- Steadies the upper end of a lift cylinder beside a forklift's mast upright, so that the long barrel cannot bow or rattle.
- Datum: cylinder axis at x = 0, y = 0; heights from the floor.
- Barrel: 48 diameter, standing on its own foot at z = 80. Its head, 51 diameter, runs from z = 1,880 to 1,910.
- Upright: flat steel face at x = -26, from y = -65 to 55.
- The cylinder is lowered in from above, and drawn out the same way for new seals.
- Load: about 0.35 kN sideways in any direction, 2 % of the cylinder's 16.7 kN push. The vertical load goes to the foot.
- 400 a year, two per truck.

A split clamp would grip well but add screws to every seal change. The barrel only needs guiding, so a ring is enough, with one screw to take up its play.

The bore is 48.8, which lets the 48 mm barrel drop through with 0.4 mm all round. The ring sits under the head.

A plain ring would let the barrel move 0.8 mm from side to side and rattle. So an M6 thread runs right through the side away from the upright, at y = 0 and half the ring's thickness. A brass-tipped set screw M6 x 20 with a lock nut holds the barrel against the two edges of the slot described below, 0.5 mm off centre and still 1.5 mm clear of the upright. It is turned in only until the play is gone, and is backed off for a seal change.

Between bore and upright only 1.6 mm of metal would remain. I cut that sliver away in a slot 28 wide and let the upright close the ring. Two lands, each 24 wide, are left for welding. Elsewhere the ring is at least 11 mm wide, with its outer corners rounded to R34.

At 12 mm thick it is stiff far beyond 0.35 kN and bears on a fair length of barrel. S235 plate, laser-cut, gives the whole shape in one cut; the thread is drilled and tapped after it.

The model, in build123d:

```python
"""Cylinder collar. z = 0 is its underside, which stands 1,860 above the floor."""

import math
from build123d import *

CUT = Mode.SUBTRACT
OUTER_X = 343
CYLINDER_X = 369
BARREL_D = 48


def path(points, closed=False):
    """A wire through corners (x, y) or (x, y, radius)."""
    spots, runs = [Vector(*p[:2]) for p in points], []
    for k, p in enumerate(spots):
        if len(points[k]) < 3 or not points[k][2]:
            runs.append([p])
            continue
        a, b, r = (spots[k - 1] - p).normalized(), (spots[(k + 1) % len(spots)] - p).normalized(), points[k][2]
        half = math.acos(a.dot(b)) / 2
        runs.append([p + a * (r / math.tan(half)), p + (a + b).normalized() * (r / math.sin(half) - r), p + b * (r / math.tan(half))])
    edges = []
    for k, run in enumerate(runs):
        if len(run) == 3:
            edges.append(Edge.make_three_point_arc(*run))
        after = runs[(k + 1) % len(runs)][0]
        if (closed or k < len(runs) - 1) and (after - run[-1]).length > 1e-6:
            edges.append(Edge.make_line(run[-1], after))
    return Wire(edges)


def outline(points):
    """The sketch inside corners (x, y) or (x, y, radius)."""
    turn = sum(a[0] * b[1] - b[0] * a[1] for a, b in zip(points, [*points[1:], points[0]]))
    return Face(path(points if turn > 0 else points[::-1], closed=True))


def oblong(x0, x1, y0, y1, r=0):
    return outline([(x0, y0, r), (x1, y0, r), (x1, y1, r), (x0, y1, r)])


def block(x0, x1, y0, y1, z0, z1, r=0, mode=Mode.ADD):
    extrude(Pos(0, 0, z0) * oblong(x0, x1, y0, y1, r), z1 - z0, mode=mode)


def holes(d, spots):
    with Locations(*spots):
        Hole(d / 2, 1000)


with BuildPart() as collar:
    extrude(outline([(OUTER_X - CYLINDER_X, -38), (36, -38, 34), (36, 38, 34), (OUTER_X - CYLINDER_X, 38)]), 12)
    holes(BARREL_D + 0.8, [(0, 0)])
    block(-30, 0, -14, 14, 0, 12, mode=CUT)
    with Locations(Pos(0, 0, 6) * Rot(0, 90, 0)):  # M6 thread for the set screw, drawn at its outside diameter
        Cylinder(3, 40, align=(Align.CENTER, Align.CENTER, Align.MIN), mode=CUT)

result = collar.part
```
